This piece grips the sliding tube of a loudspeaker stand at any height without marking its black coat. The tube measures 20 mm, or 20.14 mm with the coat. Heights count from the level at which the steel cone that the piece sits in is 23 mm across. From there the cone widens upward at 6 degrees to the axis for 12 mm; below, it narrows at the same angle for another 1.9 mm, to a bore of 22.6 mm. A hand-turned collar above has a groove of 28.6 mm diameter from 16.9 to 19 mm up, with a 27 mm lip below it. Through a flat ring at 19 mm it presses down with up to 0.9 kN. Turned back, it must lift the piece out of the cone by the lip. The tube carries 164 N. Needed: 20,000 a year; any casting or moulding tool may have only two parts.

Nylon (PA6) is soft enough to spare the coat and springs well enough to snap into the collar, so this is one moulding, 19 mm high.

A single 4 mm slit lets it close. Its flange, 28 mm across and 2 mm thick, has to pass the 27 mm lip. That takes 3.1 mm off the circumference, which the slit can give, and a bevel on the upper edge leads it in.

The bore is 19.92 mm along the 12 mm that lie in the cone, so it drags lightly on the tube even when loose. Above that it flares, because nothing clamps it there. The load draws the collet deeper into the cone. I estimate a hold of at least 250 N at 2 N m on the collar, still to be tested.

Opposite the slit the flange has a flat 0.8 mm deep for the moulding gate, which keeps its stub clear of the groove.

CAD program (CadQuery, mm):

```python
"""Collet. Drawn a little closer than the tube."""

from math import radians, tan
import cadquery as cq

INNER_D = 20
COLLAR_H = 45
COLLAR_WALL = 2.5
BUSH_TO = 34
COLLET_TIP, COLLET_H, COLLET_SLIT, COLLET_GRIP, CONE = 23, 19, 4, 0.08, 6
FLANGE_D, FLANGE_T, FLANGE_LEAD = 28, 2, 0.6
GATE_FLAT = 0.8  # on the flange, opposite the slit: keeps the gate's vestige clear of the collar
RING_T = 1.5
DRAFT = 1  # mouldings
ROOF_AT = COLLAR_H - COLLAR_WALL
RING_AT = ROOF_AT - RING_T
COLLET_AT = RING_AT - COLLET_H
COLLET_CONE = COLLET_H - FLANGE_T


def lean(height, angle=DRAFT):
    return height * tan(radians(angle))


bore, flange, seated = (INNER_D - COLLET_GRIP) / 2, FLANGE_D / 2, BUSH_TO - COLLET_AT
collet = (
    cq.Workplane("XZ")
    .polyline([
        (bore, 0), (COLLET_TIP / 2, 0), (COLLET_TIP / 2 + lean(COLLET_CONE, CONE), COLLET_CONE), (flange, COLLET_CONE),
        (flange, COLLET_H - 2 * FLANGE_LEAD), (flange - FLANGE_LEAD, COLLET_H),
        (bore + lean(COLLET_H - seated, 2 * DRAFT), COLLET_H), (bore, seated),
    ])
    .close()
    .revolve(360, (0, 0, 0), (0, 1, 0))
)

# the slit is narrowest at the flange's underside and widens both ways
narrow, wide = COLLET_SLIT / 2, COLLET_SLIT / 2 + lean(COLLET_H)
slit = (
    cq.Workplane("YZ", origin=(0, 0, COLLET_CONE))
    .polyline([
        (-wide, -COLLET_H), (wide, -COLLET_H), (narrow, 0),
        (wide, COLLET_H), (-wide, COLLET_H), (-narrow, 0),
    ])
    .close()
    .extrude(FLANGE_D)
)
gate = (
    cq.Workplane("YZ", origin=(GATE_FLAT - flange, 0, 0))
    .rect(2 * FLANGE_D, 4 * COLLET_H)
    .extrude(-FLANGE_D)
)

result = collet.cut(slit).cut(gate)
```
